A carburetor's priming lever turns on a fixed steel bracket, and this piece is its pivot. The bracket is 1.5 mm thick with a 3.1 mm hole; the lever, also 1.5 mm thick, lies flat on it and has a 4.2 mm hole. The lever swings about 4° and must stay free after assembly, without lifting off. Its return spring and stop together put about 16 N across the pivot at rest; allow 50 N for a hard push on the lever. Rain, dust and petrol reach it. Production is 100,000 a year, and the joint is never opened.

A plain rivet would clamp the lever as it is set. A shoulder prevents that: 4.0 mm across and 1.7 mm long, it stands on the bracket and leaves the 1.5 mm lever 0.2 mm of end play.

Below the shoulder a 3.0 mm tail passes through the bracket and is staked to a head 4.4 mm across and 0.8 mm thick. At 50 N the tail sees 50 / 7.1 = 7.0 MPa in shear, so handling and staking set its size, not strength. The upper head is 8 mm across and covers the lever's 4.2 mm hole with almost 2 mm to spare all round.

Cold-heading steel C10C is ductile enough for both heading and staking. Heading forms the steps from wire with almost no waste, and zinc plating protects against rain.

The part in FreeCAD (millimetres):

```python
"""Tickler rivet."""

import math

import FreeCAD as App
import Part
from FreeCAD import Vector

COVER_T = 1.5
TICKLER_T = 1.5
TICKLER_PLAY = 0.2
RIVET_D = 4
RIVET_TAIL = 3
RIVET_HEAD = 8

RIVET_TOP = TICKLER_T + TICKLER_PLAY
RIVET = [(0, RIVET_TOP + 1.3), (RIVET_HEAD / 4, RIVET_TOP + 1.3), (RIVET_HEAD / 2, RIVET_TOP + 0.6), (RIVET_HEAD / 2, RIVET_TOP), (RIVET_D / 2, RIVET_TOP),
         (RIVET_D / 2, 0), (RIVET_TAIL / 2, 0), (RIVET_TAIL / 2, -COVER_T)]
profile = [*RIVET, (2.2, -COVER_T), (2.2, -COVER_T - 0.8), (0, -COVER_T - 0.8)]

# corner radii, by profile point
fillets = {
    (RIVET_HEAD / 4, RIVET_TOP + 1.3): 6,
    (RIVET_HEAD / 2, RIVET_TOP + 0.6): 0.3,
    (2.2, -COVER_T - 0.8): 0.5,
}


def corner_arc(before, corner, after, radius):
    """Start, middle and end of the arc that rounds a corner."""
    a = (before - corner).normalize()
    b = (after - corner).normalize()
    half = a.getAngle(b) / 2
    setback = radius / math.tan(half)
    middle = corner + (a + b).normalize() * (radius / math.sin(half) - radius)
    return corner + a * setback, middle, corner + b * setback


points = [Vector(x, 0, z) for x, z in profile]
edges = []
last = points[0]
for i in range(1, len(points)):
    radius = fillets.get(profile[i])
    if radius:
        start, middle, end = corner_arc(points[i - 1], points[i], points[i + 1], radius)
        edges.append(Part.LineSegment(last, start).toShape())
        edges.append(Part.Arc(start, middle, end).toShape())
        last = end
    else:
        edges.append(Part.LineSegment(last, points[i]).toShape())
        last = points[i]
edges.append(Part.LineSegment(last, points[0]).toShape())

outline = Part.Face(Part.Wire(edges))

result = outline.revolve(Vector(0, 0, 0), Vector(0, 0, 1), 360)
Part.show(result)
```
